On a bowed instrument's fingerboard, this is the surface against which seven strings are stopped by the fingers, for hours a day and with damp hands. It covers a light wooden core whose upper face is a plain cylinder of 38 mm radius. The cylinder's crown lies 11.3 mm above the neck's flat face at the middle of the nut; from there it rises at 2.5° to that face and runs 0.45° off the middle line, toward the treble. Seen from above and measured from the nut, the core is 39 mm wide, widens by 0.035 mm per mm on each side, and ends on a slant, 218 mm long at the bass edge and 263 mm at the treble edge. The nut's notches hold the lowest string 1.3 mm above the core there, and the string must not touch the facing when open. Twelve are wanted each year.

Metal-wound strings and fingertips wear a groove in pale, soft wood, so the playing surface is rosewood, finished with oil rather than a film that would rub through. The core provides the stiffness, so the facing need only be thick enough to wear. At 1 mm it leaves 0.3 mm under the lowest string at the nut.

It is cut flat from veneer by laser, slanted end included, then bent hot to the core. Because the core is a cylinder, one constant radius does it: 38 mm inside and 39 mm outside, with 0.5 / 38.5 = 1.3 % stretch.

The price of the single radius is that there is no hollow along the length. The outer strings, which spread apart, cross the cylinder at a slight angle and see a low hump.

The model, in CadQuery:

```python
"""Fingerboard facing."""

import cadquery as cq

NECK_HALF, NECK_FLARE = 19.5, 0.035
BOARD_R, BOARD_CROWN, BOARD_RISE, FACING_T = 38, 11.3, 2.5, 1
BOARD_SKEW = 0.45  # the crown runs toward the treble, where the strings lie closest
BOARD_BASS = 218
BOARD_TREBLE = 263
BOARD_AXIS = (
    cq.Location((0, 0, BOARD_CROWN))
    * cq.Location((0, 0, 0), (0, 1, 0), -BOARD_RISE)
    * cq.Location((0, 0, 0), (0, 0, 1), BOARD_SKEW)
    * cq.Location((0, 0, -BOARD_R))
)


def neck_half(u):
    return NECK_HALF + NECK_FLARE * u


BOARD_PLAN = [(0, -NECK_HALF), (BOARD_BASS, -neck_half(BOARD_BASS)), (BOARD_TREBLE, neck_half(BOARD_TREBLE)), (0, NECK_HALF)]


def board_round(radius):
    cylinder = cq.Workplane(cq.Plane((-10, 0, 0), (0, 0, -1), (1, 0, 0))).cylinder(
        BOARD_TREBLE + 20, radius, centered=(True, True, False)
    )
    return cq.Workplane(obj=cylinder.val().moved(BOARD_AXIS))


def facing_face():
    outer = (
        cq.Workplane("XY")
        .polyline(BOARD_PLAN)
        .close()
        .extrude(BOARD_R)
        .intersect(board_round(BOARD_R + FACING_T))
    )
    return outer.faces("%CYLINDER").val()


facing = cq.Workplane(obj=facing_face().thicken(-FACING_T))

result = facing
```
